We need the digging edge for one shell of a ballast grab, 40 a year, spanning the 280 mm between its two side plates. It carries two bought teeth underneath, 160 mm apart, each held by two M16 countersunk bolts at 60 and 150 mm behind the edge, and behind it the shell's 10 mm bottom plate carries on flush with the inside face. The edge meets up to 45 kN from stones as the shell closes, and ballast must slide over its inside freely.

The edge is scraped by stone at every bite, so it is 450 HB wear plate, laser-cut to 280 × 200. The 200 mm length takes both bolt rows and leaves 50 mm behind the rear one for the weld to the bottom plate.

It is 20 mm thick, twice the bottom plate. The countersinks for the M16 heads go about 8 mm deep and leave 12 mm of straight hole beneath. With the inside faces flush, the extra 10 mm stands below as a step, which takes a fillet weld.

The front is bevelled at 25° on the inside down to a 3 mm land; a knife edge would chip. The bevel ends 36 mm back and the front bolt heads begin at 43 mm, so they sit wholly in flat plate. Drilling and countersinking follow the laser.

CAD program (build123d, mm):

```python
"""Right lip."""

from math import radians, tan
from build123d import *

GRAB_W = 320
SIDE_T = 10
CHEEK_T = 10
SHELL_W = GRAB_W - 2 * CHEEK_T
SHELL_GAP = SHELL_W - 2 * SIDE_T
LIP_T = 20
LIP_L = 200
LIP_LAND = 3
LIP_BEVEL = 25
TOOTH_SPACING = 160
TOOTH_ROWS = [(-TOOTH_SPACING / 2, TOOTH_SPACING / 2), (0,)]                   # right shell, left shell
TOOTH_BOLTS = [(60, 25, 70), (150, 15, 60)]             # from the lip's edge, tooth's thickness there, bolt length
M16_CLEAR = 17.5
M16_SINK = 33.6


def outline(corners, plane=Plane.XY):
    """A sketch through corners (x, y), rounded where a radius follows."""
    with BuildSketch() as sketch:
        with BuildLine():
            Polyline(*[c[:2] for c in corners], close=True)
        make_face()
        for x, y, r in (c for c in corners if len(c) == 3):
            fillet(sketch.vertices().sort_by_distance((x, y, 0))[0], r)
    return plane * sketch.sketch


LIP_BEVEL_L = (LIP_T - LIP_LAND) / tan(radians(LIP_BEVEL))
rows = TOOTH_ROWS[0]

section = [(0, 0), (LIP_L, 0), (LIP_L, LIP_T), (LIP_BEVEL_L, LIP_T), (0, LIP_LAND)]
with BuildPart() as blade:
    extrude(outline(section, Plane.XZ), SHELL_GAP / 2, both=True)
    with Locations(*[(x, y, LIP_T) for x, _, _ in TOOTH_BOLTS for y in rows]):
        CounterSinkHole(M16_CLEAR / 2, M16_SINK / 2, counter_sink_angle=90)

result = blade.part
```
